Lifting links carry a robot's deck but let it sway. Two of these parts slide in fixed guides and hold it fore and aft. Heights are from the guide's top face, with the deck down and resting on it.

- Above: an aluminium block with a 15.95 mm bore, 30 mm deep; an M6 screw comes down through its roof.
- Guide: two dry composite bushes of 16.03 mm bore, from −1 to −21 and from −33 to −53 mm.
- Upper stop: a ledge at −54 mm must catch a washer on the part's lower end after 42 mm of travel. The washer is held by an M6 screw.
- Side force: 1 kN at the block's underside, at any height.
- Many strokes a day in dry, dusty halls, without grease.
- Quantity: 600 a year.

The length follows from the stops: 30 mm in the block, then 54 + 42 = 96 mm down to the washer, so 126 mm in all.

The worst bending comes with the deck fully up, when the block stands 43 mm above the upper bush. Then 1,000 × 0.043 = 43 N m acts on a 15.9 mm round, which gives about 109 MPa. 42CrMo4 carries that easily. The surface matters more: dry bushes last only on a hard, smooth shaft, so the post is induction hardened and ground.

At 15.9 mm it has 0.05 mm of play in the block and 0.13 mm in the bushes, so two posts on one deck do not bind.

Both ends have a 1 mm chamfer and an M6 thread 15 mm deep. The threads end well away from the most bent section.

The model, in FreeCAD:

```python
"""Guide post. z = 0 is its lower end, 96 mm below the guide's top face with the deck down; POST_Z gives both ends from the floor."""

import FreeCAD as App
import Part
from FreeCAD import Vector

PITCH = {3: 0.5, 4: 0.7, 5: 0.8, 6: 1, 8: 1.25, 10: 1.5, 12: 1.75}
PIN_D = 16
POST_Z = (66, 192)
Z = Vector(0, 0, 1)


def holes(shape, points, facing, diameter, depth):
    """Holes into a face that looks along facing."""
    return shape.cut([Part.makeCylinder(diameter / 2, depth, p, -facing) for p in points])


def tapped(shape, points, facing, size, depth):
    """Blind threads, drilled three pitches deeper."""
    shape = holes(shape, points, facing, size, depth)
    return holes(shape, points, facing, size - PITCH[size], depth + 3 * PITCH[size])


length, r = POST_Z[1] - POST_Z[0], PIN_D / 2 - 0.05
post = Part.makeCylinder(r, length)
post = post.makeChamfer(1, [e for e in post.Edges if isinstance(e.Curve, Part.Circle)])
post = tapped(post, [Vector(0, 0, 0)], -Z, 6, 15)
post = tapped(post, [Vector(0, 0, length)], Z, 6, 15)

result = post
Part.show(result)
```
